A camera gimbal hangs inside a well in a drone's nose. Its yaw motor sits well below the sprung plate that carries it, and something stiff must join the two.

Requirements, measured up from the motor's top face:
- The plate's underside is at 35 mm. The plate is 2 mm thick and has a 10 mm hole on the axis. The hole's rubber grommet, 9.8 mm outside and 8 mm inside, reaches 3 mm below the plate.
- The motor is 28 mm in diameter, with a hollow shaft and three M2 threads, 4 mm deep, on an 18 mm circle. They can only be reached from above the plate.
- Several 1.2 mm leads run down the axis.
- The well is 40 mm wide. The gimbal sways on its springs and must not touch the wall.
- A soft foam ring, 3 mm thick and glued into the well, keeps dust out. Its 24.3 mm hole must hug whatever passes through.
- Hanging mass 0.23 kg, at up to 5.7 g: 13 N.
- 40 a year.

With 13 N to carry, strength hardly matters; the post must be stiff, square at both ends and hollow. That is a lathe job: 6061 bar, 25 mm in diameter and 35 mm long, turned, parted off and faced, then anodised.

The diameter surrounds the 18 mm screw circle, fills the foam ring's hole and stands 7.5 mm off the well's wall. The sway is less than that: the motor's top edge just enters the well, and at 28 mm it touches after 6 mm. A 10 mm bore matches the plate's hole and passes the leads.

Three M2 × 40 screws run from above the plate right through the post into the motor: 2 + 35 + 3 mm of thread. A close hole for M2 would be some fifteen diameters deep and would wander. I drill 3.4 mm instead, from both ends in a jig, and the spare width takes up any step where the drillings meet. That leaves 2.3 mm of wall to the bore and 1.8 mm outside. Chamfers of 0.5 mm let the faces sit flat.

The part in FreeCAD (millimetres):

```python
"""Yaw post."""

import FreeCAD as App
import Part
from FreeCAD import Vector

CLEAR = {2: 2.4, 2.2: 2.6, 2.9: 3.3, 3: 3.4, 4: 4.5, 5: 5.5}
GIMBAL_BOLTS = 18
POST = 35


def circle_of(count, d, z=0, start=0):
    axis = Vector(0, 0, 1)
    return [App.Rotation(axis, start + k * 360 / count).multVec(Vector(d / 2, 0, z)) for k in range(count)]


def drill(shape, places, d, z0, z1):
    rods = [Part.makeCylinder(d / 2, z1 - z0, place + Vector(0, 0, z0)) for place in places]
    return shape.cut(rods)


def gimbal_bolts(z=0):
    return circle_of(3, GIMBAL_BOLTS, z)


POST_D, POST_BORE = 25, 10

post = Part.makeCylinder(POST_D / 2, POST)
post = post.makeChamfer(0.5, [e for e in post.Edges if isinstance(e.Curve, Part.Circle)])
post = drill(post, [Vector(0, 0, 0)], POST_BORE, 0, POST)
post = drill(post, gimbal_bolts(), CLEAR[3], 0, POST)

result = post.removeSplitter()
Part.show(result)
```
